This foot carries the right side of a wheeled indoor rack: 750 N acting 119 mm behind the upright's middle. From that middle, the upright's outer face and the underside of the rack's bottom channel, M8 nuts sit in the face 38 mm up at ±31 mm, and the channel, 94.8 mm deep, takes M8 screws 49.5 mm inboard at ±22 mm; two casters go below, each with a 52 × 68 mm plate, M6 holes at 35 × 52 mm, floor contact 26 mm off its pivot in any direction and a 51.5 mm sweep. The rack may be 750 mm deep over its wheels and must stand at 10° tilt, with its centre of mass 108 mm behind the middle and 853 mm high when loaded, 29 and 660 mm when empty; 3,000 a year are wanted, plus as many mirrored.

Stability places the wheels. At 10° the empty rack needs floor contact at least 87 mm ahead of the upright's middle, and the loaded one 258 mm behind. Pivots at 138 and 388 mm give 112 and 362 mm at worst, on a foot 610 mm long.

It is 2.5 mm S235 steel, laser cut, folded five times and powder coated. No dies are needed, and the same flat folds into either hand.

- **Outer wall:** 77 mm high for 104 mm beside the upright, where bending is greatest, then tapering to about 43 mm in front and 25 mm behind, measured over the lips. These turn 14 mm inward and stiffen the slopes.
- **Sole:** 70 mm wide, with eight 7 mm holes for the casters.
- **Inner wall:** its ledge, 27 mm high and 26 mm wide, carries the channel. It is higher than wide to clear a gooseneck punch.
- **Screw holes:** 8.5 mm in the outer wall, close on M8 to keep the upright plumb; 9 mm in the ledge.

The part in FreeCAD (millimetres):

```python
"""Right foot. A sole with a tall tapered wall outside, and a low wall inside whose ledge carries the frame.

The origin is under the sole, midway across it and level with the upright's middle; x runs outward, y to the rear, z up.
The upright's outer face lies at x = 32.5, and the underside of the rack's bottom channel at z = 27.
"""

import math

import FreeCAD as App
import Part
from FreeCAD import Vector

SCREW_HOLE = 9  # clearance for M8, so that the frame can be squared across its bends
SMALL_HOLE = 7  # clearance for M6
CORNER_R = 3  # free corners of the lips
FOOT_T = 2.5
FOOT_WIDTH = 70
FOOT_FRONT, FOOT_REAR = -180, 430
WALL_FRONT, WALL_HEIGHT, WALL_REAR = 38, 77, 20  # the outer wall, up to where its lips begin
WALL_FLAT = 104  # its level top, beside the upright
FOOT_LIP = 14
LEDGE_HEIGHT = 27  # a little higher than wide, to clear the gooseneck punch
LEDGE_WIDTH = 26  # its holes lie clear of the die
SIDE_SCREW_Y, SIDE_SCREW_Z = 31, 38  # height above the ledge; their nuts clear the upright's bends
SIDE_HOLE = 8.5  # close on M8: these two screws keep the upright plumb
LEDGE_SCREW_IN, LEDGE_SCREW_Y = 18, 22  # a driver passes the channel's lips and the upright's rails above, and a spanner the inner wall
CASTER_IN = 42  # from a foot's tips to the kingpins
PLATE_HOLES = (35, 52)
SLOPES = (((FOOT_FRONT, WALL_FRONT), (-WALL_FLAT / 2, WALL_HEIGHT)), ((WALL_FLAT / 2, WALL_HEIGHT), (FOOT_REAR, WALL_REAR)))
CASTER_Y = (FOOT_FRONT + CASTER_IN, FOOT_REAR - CASTER_IN)
SOLE_HOLES = [(i * PLATE_HOLES[0] / 2, y + j * PLATE_HOLES[1] / 2) for y in CASTER_Y for i in (-1, 1) for j in (-1, 1)]


def fillet_at(shape, radius, middles):
    """Round the straight edges that have their middles at the given points."""
    points = [Vector(*m) for m in middles]
    edges = [e for e in shape.Edges if any(e.CenterOfMass.distanceToPoint(p) < 0.01 for p in points)]
    return shape.makeFillet(radius, edges)


def slope_lip(length):
    """A lip that turns in from the top edge of a foot's outer wall; that edge runs along y."""
    inner, outer = FOOT_T, 2 * FOOT_T  # radii of the bend
    c = math.sqrt(0.5)
    start, end = Vector(0, 0, 0), Vector(inner - outer, 0, 0)
    outer_end, inner_start = Vector(-outer, 0, outer), Vector(-outer, 0, inner)
    profile = Part.Wire([
        Part.Arc(start, Vector(outer * (c - 1), 0, outer * c), outer_end).toShape(),
        Part.makeLine(outer_end, Vector(-FOOT_LIP, 0, outer)),
        Part.makeLine(Vector(-FOOT_LIP, 0, outer), Vector(-FOOT_LIP, 0, inner)),
        Part.makeLine(Vector(-FOOT_LIP, 0, inner), inner_start),
        Part.Arc(inner_start, Vector(inner * c - outer, 0, inner * c), end).toShape(),
        Part.makeLine(end, start),
    ])
    lip = Part.Face(profile).extrude(Vector(0, length, 0))
    return fillet_at(lip, CORNER_R, [(-FOOT_LIP, y, (inner + outer) / 2) for y in (0, length)])


side = FOOT_WIDTH / 2
profile = [
    (side, WALL_HEIGHT),
    (side, 0),
    (-side, 0),
    (-side, LEDGE_HEIGHT),
    (LEDGE_WIDTH - side, LEDGE_HEIGHT),
    (LEDGE_WIDTH - side, LEDGE_HEIGHT - FOOT_T),
    (FOOT_T - side, LEDGE_HEIGHT - FOOT_T),
    (FOOT_T - side, FOOT_T),
    (side - FOOT_T, FOOT_T),
    (side - FOOT_T, WALL_HEIGHT),
]
outline = Part.makePolygon([Vector(x, FOOT_FRONT, z) for x, z in profile + profile[:1]])
foot = Part.Face(outline).extrude(Vector(0, FOOT_REAR - FOOT_FRONT, 0))

# the bends, inside and outside
middle = (FOOT_FRONT + FOOT_REAR) / 2
foot = fillet_at(foot, FOOT_T, [
    (FOOT_T - side, middle, LEDGE_HEIGHT - FOOT_T),
    (FOOT_T - side, middle, FOOT_T),
    (side - FOOT_T, middle, FOOT_T),
])
foot = fillet_at(foot, 2 * FOOT_T, [
    (-side, middle, LEDGE_HEIGHT),
    (-side, middle, 0),
    (side, middle, 0),
])
# the ledge's free corners
foot = fillet_at(foot, CORNER_R, [(LEDGE_WIDTH - side, y, LEDGE_HEIGHT - FOOT_T / 2) for y in (FOOT_FRONT, FOOT_REAR)])

for slope, tip in zip(SLOPES, (FOOT_FRONT, FOOT_REAR)):
    corners = [*slope, (tip, WALL_HEIGHT), slope[0]]
    waste = Part.Face(Part.makePolygon([Vector(side, y, z) for y, z in corners]))
    foot = foot.cut(waste.extrude(Vector(-FOOT_T, 0, 0)))
for y in (-SIDE_SCREW_Y, SIDE_SCREW_Y):
    foot = foot.cut(Part.makeCylinder(SIDE_HOLE / 2, FOOT_T, Vector(side, y, LEDGE_HEIGHT + SIDE_SCREW_Z), Vector(-1, 0, 0)))

for start, end in SLOPES:
    dy, dz = end[0] - start[0], end[1] - start[1]
    lip = slope_lip(math.hypot(dy, dz))
    lip.Placement = App.Placement(Vector(side, *start), App.Rotation(Vector(1, 0, 0), math.degrees(math.atan2(dz, dy))))
    foot = foot.fuse(lip)

for x, y in SOLE_HOLES:
    foot = foot.cut(Part.makeCylinder(SMALL_HOLE / 2, FOOT_T, Vector(x, y, 0)))
for y in (-LEDGE_SCREW_Y, LEDGE_SCREW_Y):
    foot = foot.cut(Part.makeCylinder(SCREW_HOLE / 2, FOOT_T, Vector(LEDGE_SCREW_IN - side, y, LEDGE_HEIGHT - FOOT_T)))

result = foot.removeSplitter()
Part.show(result)
```
